Inside the cabinet of a robot training bench, the low-voltage and switching gear hangs on one 35 mm mounting rail, 480 long, and needs a carrier that stands upright in a bay 590 wide and 380 high. From the middle of the carrier's back at floor level, the rail's centre is 180 up with screws at 0 and ±230 across; M4 threads wait in the floor at 0 and ±180, 16 forward, and in a 30 mm square cross tube, which touches the carrier's back over its whole width, at the same three places, 287 up. The gear weighs 2.7 kg with the rail and is up to 125 high, its many leads need tying, and an M5 earth stud goes 243 to the right and 95 up; 100 carriers a year.

With only 2.7 kg to hold, and fixings at top and bottom, 1.5 mm sheet is enough. The plate is 520 × 300, laser-cut, with one fold: a 28 mm foot along the lower edge that turns forward over the floor threads. A separate bracket would add parts and screws.

I choose galvanised DX51D and leave it unpainted, so the earth stud and rail touch metal without any masking.

Forty-eight slots, 24 × 6, are cut for cable ties. Three rows of twelve lie below the rail and one above it, clear of the tallest unit. The upper row ends 19 mm under the cross tube, which covers 272 to 302 up. A second row above the rail, at 272 to 278 up, would lie against the tube, and no tie would pass there. The foot has 5 mm holes for its M4 screws, and the top has 6 mm holes, which give 1 mm of play each way to meet the cross tube. The rail's three holes are 3.2 mm, for tapping screws.

The part in CadQuery (millimetres):

```python
"""Electric plate. The origin is the middle of its back, 150 above the floor; x runs to the right, y up and z forward."""

import cadquery as cq

CLEAR = {3: 3.4, 4: 4.5, 5: 5.5, 6: 6.6, 8: 9, 10: 11}


def grid(xs, ys):
    return [(x, y) for x in xs for y in ys]


FRAME_Z0 = 110
TUBE = 35
SILL_Z = FRAME_Z0 + TUBE
ELECTRIC_Y = -185
ELECTRIC_FEET = grid((-180, 0, 180), [ELECTRIC_Y - 16])
STAY_Z = 432
ELECTRIC = (520, 300)
ELECTRIC_T = 1.5
ELECTRIC_FOOT = 28
DIN_Y = 30
DIN_SCREWS, MESH = grid((-230, 0, 230), [DIN_Y]), grid(range(-220, 221, 40), (-100, -70, -40, 100))  # the cross tube shuts the back from y = 122 up
PLATE_EARTH, STAY_HOLES = (243, -55), [(x, STAY_Z - SILL_Z - ELECTRIC[1] / 2) for x, _ in ELECTRIC_FEET]

inside = ELECTRIC_T  # the bend's inside radius
outside = inside + ELECTRIC_T
bottom, top = -ELECTRIC[1] / 2, ELECTRIC[1] / 2

# the folded sheet
plate = (
    cq.Workplane("YZ")
    .moveTo(bottom, ELECTRIC_FOOT)
    .lineTo(bottom, outside)
    .tangentArcPoint((outside, -outside))
    .lineTo(top, 0)
    .lineTo(top, ELECTRIC_T)
    .lineTo(bottom + outside, ELECTRIC_T)
    .tangentArcPoint((-inside, inside))
    .lineTo(bottom + ELECTRIC_T, ELECTRIC_FOOT)
    .close()
    .extrude(ELECTRIC[0] / 2, both=True)
)

# slots and holes in the back
back = cq.Workplane("XY")
plate = (
    plate
    .copyWorkplane(back).pushPoints(MESH).slot2D(24, 6).cutThruAll()
    .copyWorkplane(back).pushPoints(DIN_SCREWS).circle(3.2 / 2).cutThruAll()
    .copyWorkplane(back).pushPoints(STAY_HOLES).circle(6 / 2).cutThruAll()
    .copyWorkplane(back).pushPoints([PLATE_EARTH]).circle(CLEAR[5] / 2).cutThruAll()
)

# holes in the foot
result = (
    plate
    .copyWorkplane(cq.Workplane("XZ"))
    .pushPoints([(x, ELECTRIC_Y - y) for x, y in ELECTRIC_FEET])
    .circle(5 / 2)
    .cutThruAll()
)
```
